The front hood of a robot is a 3 mm ASA shell that needs four feet inside it, resting on the steel deck. The two at the sides also receive a steel peg from the rear cover, which slides forward into place and may arrive a few millimetres off. We want one part for all four places: 1,600 a year.

Take the peg's axis as datum. It runs level, front to rear, 10 above the deck. At the sides the deck's edge lies 4 inboard of the axis; at the nose the deck reaches further out. The peg is 6 in diameter and enters by 14.5. The shell's inner face is 13.1 outboard of the axis at deck height and leans inward by 4° as it rises. Left and right are mirrored. At the nose the shell is curved, with an inside radius of 262, and there is no peg.

A blow on the emergency stop can bring 200 N down on one foot.

One block can serve left, right and nose only if both its ends are alike. So the 6.5 mm bore goes right through, with a 90° countersink of 15 mm at each end. Whichever end faces the peg catches it up to 4.5 mm off its line, and then holds it with 0.25 mm of play all round.

The block is milled from ABS, which bonds to ASA with solvent and needs no mould. It is 20 high and 25 long, with a flat foot on the deck. At the sides only the inner 6 mm of the foot stand on the deck, 4 mm of them flat. Its outer side leans by 4° like the shell and stands 0.05 mm off it for the bond. At the curved nose the same flat face leaves 0.35 mm at its middle, too much for plain solvent: there the block is bonded with a cement of ABS dissolved in solvent, which fills the gap.

With 200 N on one block, the bond of about 18 × 25 mm, between the block's rounded edges, is sheared with 0.4 MPa. At the sides the load also comes down 17 mm outside the deck's edge: 200 × 17 = 3,400 N mm, which pulls at the bond's lower edge with 6 × 3,400 / (25 × 18²) = 2.5 MPa. A sound solvent bond on ABS holds about twice that.

The model, in OpenSCAD:

```openscad
// Hood block. Its countersinks lead the rear cover's peg in, from whichever end faces it.
//
// Drawn with the peg's axis along z, y up and the shell toward +x; the origin lies on the axis at the block's mid-length.

$fn = 96;

WALL = 3;
DRAFT = 4;
COVER_FOOT = 210;
COVER_HALF = 275;
BLOCK_IN = 239;
BLOCK_H = 20;
BLOCK_L = 25;
PEG_X = 249;
PEG_BORE = 6.5;
PEG_LEAD_IN = 15;
DECK_Z = 347;
DECK_T = 5;

DECK_TOP = DECK_Z + DECK_T;
eps = 0.01;

module block_section() {
    wall = COVER_HALF - (DECK_TOP - COVER_FOOT) * tan(DRAFT) - WALL / cos(DRAFT) - PEG_X - 0.05;
    r_in = 2;
    r_wall = 1;
    hull()
        for (side = [-1, 1]) {
            translate([BLOCK_IN - PEG_X + r_in, side * (BLOCK_H / 2 - r_in)])
                circle(r_in);
            // the wall side leans in with the draft
            y = side * (BLOCK_H / 2 - r_wall);
            translate([wall - (y + BLOCK_H / 2) * tan(DRAFT) - r_wall / cos(DRAFT), y])
                circle(r_wall);
        }
}

// bonded into its cover in a fixture; it rests on the deck
module seam_block(bore) {
    difference() {
        linear_extrude(BLOCK_L, center = true)
            block_section();
        cylinder(d = bore, h = BLOCK_L + 2 * eps, center = true);
    }
}

// 90 degree countersink in the top end
module lead_in() {
    translate([0, 0, BLOCK_L / 2 - PEG_LEAD_IN / 2])
        cylinder(r1 = 0, r2 = PEG_LEAD_IN / 2 + eps, h = PEG_LEAD_IN / 2 + eps);
}

difference() {
    seam_block(PEG_BORE);
    lead_in();
    mirror([0, 0, 1]) lead_in();
}
```
